Each leg of a drone's undercarriage ends in an aluminium sleeve, 39 mm outside and 31 inside, that leans 16 degrees and must be joined to the flat underside of the hub. With the hub's centre as datum and x along the nearest arm, the sleeve's centre meets this piece at (211, 17); four M4 screws come down through the hub at x = 187 and 237, y = ±34, and two screw heads of the arm's root, 7.6 mm across and 2.2 high, stick out at (218, ±22). In a hard landing 469 N acts 190 mm outside the joint. Two legs are of one hand and two mirrored, and one piece should serve both; 4,000 a year.

The landing puts 469 x 0.19 = 89 N m into four screws, about 1.1 kN on the worst. Threads cut in the plate itself need no nuts, and a thickness of 6.35 mm gives each screw nine turns of thread.

The sleeve is aluminium, so the plate is 6061-T6, which can be welded to it. The outline is laser-cut, and the holes are drilled and tapped in a jig.

The plate measures 64 x 80 mm. That leaves 6 mm or more from screw centre to edge, and about 3.5 mm beside the sleeve for the weld.

A 26 mm eye lies within the sleeve's bore. It clears one of the root's screw heads and lets air out of the sleeve during welding. A 10 mm hole clears the other head. The threads go right through, so the plate can be turned over for the mirrored legs.

The part in CadQuery (millimetres):

```python
"""Leg flange."""

import cadquery as cq

FOLD_X = 343
ROOT_SCREWS = [(x, y) for x in (-125, -79) for y in (-22, 22)]
FLANGE_T, FLANGE_X, FLANGE_HALF, FLANGE_SCREWS = 6.35, (180, 244), 40, [(x, y) for x in (187, 237) for y in (-34, 34)]
FLANGE_EYE = (212, 17.5, 26)
SCREW_D = 4  # M4, tapped through

flange = (
    cq.Workplane("XY")
    .moveTo(sum(FLANGE_X) / 2, 0)
    .rect(FLANGE_X[1] - FLANGE_X[0], 2 * FLANGE_HALF)
    .extrude(FLANGE_T)
    .edges("|Z")
    .fillet(6)
    .faces(">Z")
    .workplane(origin=(0, 0, 0))
    # room for one of the root socket's screw heads; another stands in the eye
    .pushPoints([(FOLD_X + ROOT_SCREWS[0][0], ROOT_SCREWS[0][1])])
    .hole(10)
    .faces(">Z")
    .workplane(origin=(0, 0, 0))
    .pushPoints([FLANGE_EYE[:2]])
    .hole(FLANGE_EYE[2])
    .faces(">Z")
    .workplane(origin=(0, 0, 0))
    .pushPoints(FLANGE_SCREWS)
    .hole(SCREW_D)
)

result = flange
```
